Takes heat from a plate below and passes it to 24 sample tubes while all of them are shaken. Datum: the seat's centre, z = 0 on its floor.

- Tubes: 1.5 ml, 10.8 mm across. Below 18 mm from the tip they taper by 10.15° a side to a round tip. Lids stand at a pitch of 16 mm in x (six) and 20 mm in y (four), set by the cover's openings.
- Seat: 111.5 x 77 mm, 3 mm deep. Two 4 mm dowels at (±32, 0) stand 7 mm up.
- Cover: ceiling at z = 43, with a sponge that works at 2 mm and presses with about 100 N. Its ribs leave 98.8 x 77.3 mm.
- A hot block is lifted by an M5 screw-in handle at the centre.
- 100 °C in use, autoclaved at 121 °C, wetted by spills. 1,000 rpm on a 2 mm circle.
- 1,500 a year; tubes must drop in and lift out freely.

Heat must reach every tube alike, so the block is solid aluminium, milled from plate and anodised against spills and steam. It measures 98 x 76.5 x 41 mm, which fits between the ribs and leaves the sponge its 2 mm.

A plain bore would touch a tapered tube only in a ring. Each well therefore has the tube's own cone, and the tube stands on it. Above the cone the bore is 11.1 mm, 0.3 mm wider than the tube, so it drops in freely; a 0.5 mm lead-in helps. Below, a 5.5 mm drilled relief keeps the tip from touching first. The wells are 30 mm deep and leave 11 mm of metal under them to spread the heat. Below the lead-ins, at least 4.9 mm stays between wells.

The dowel holes are 4.2 mm, 8 mm deep, with 9 mm countersunk mouths that find the dowels when the block is lowered blind. The M5 hole in the top is 12 mm deep.

The part in build123d (millimetres):

```python
"""Block."""

from math import radians, tan
from build123d import *

def pair(x, *rest):
    return [(-x, *rest), (x, *rest)]


DOWELS = pair(32, 0)
DOWEL_D = 4
DOWEL_PLAY = 0.2
DOWEL_MOUTH = 9
DOWEL_HOLE_L = 8
BLOCK_W, BLOCK_D, BLOCK_H, BLOCK_R, LIFTER_DEPTH = 98, 76.5, 41, 3, 12
WELL_D, WELL_DEPTH, WELL_RELIEF, WELL_LEAD = 11.1, 30, 5.5, 0.5  # tube 1.5 hole
TUBE_D, TUBE_CONE_L, TUBE_CONE, TUBE_SUNK = 10.8, 18, 10.15, 28.5
TUBES = [(16 * (i - 2.5), 20 * (j - 1.5)) for j in range(4) for i in range(6)]


def turned(*points):
    """A round body from its half section, as (radius, z)."""
    with BuildPart() as p:
        with BuildSketch(Plane.XZ):
            Polygon(*points, align=None)
        revolve(axis=Axis.Z)
    return p.part


def cone_level(d):
    """Where a well's cone, which is the tube's own, is d across; from the block's top."""
    return TUBE_CONE_L - TUBE_SUNK + (d - TUBE_D) / 2 / tan(radians(TUBE_CONE))


def well():
    """The tube stands on its cone, with its tip free in a drilled relief"""
    r, tip = WELL_D / 2, WELL_RELIEF / 2
    return turned((0, -WELL_DEPTH), (tip, 1 - WELL_DEPTH), (tip, cone_level(WELL_RELIEF)), (r, cone_level(WELL_D)), (r, -WELL_LEAD), (r + WELL_LEAD, 0), (0, 0))


with BuildPart() as p:
    with BuildSketch():
        RectangleRounded(BLOCK_W, BLOCK_D, BLOCK_R)
    extrude(amount=BLOCK_H)
    with Locations([(x, y, BLOCK_H) for x, y in TUBES]):
        add(well(), mode=Mode.SUBTRACT)
    with Locations((0, 0, BLOCK_H)):  # M5, for a screw-in block lifter
        Hole(2.5, LIFTER_DEPTH)
    with Locations(Rot(X=180)), Locations(DOWELS):
        CounterSinkHole((DOWEL_D + DOWEL_PLAY) / 2, DOWEL_MOUTH / 2, DOWEL_HOLE_L, 90)

result = p.part
```
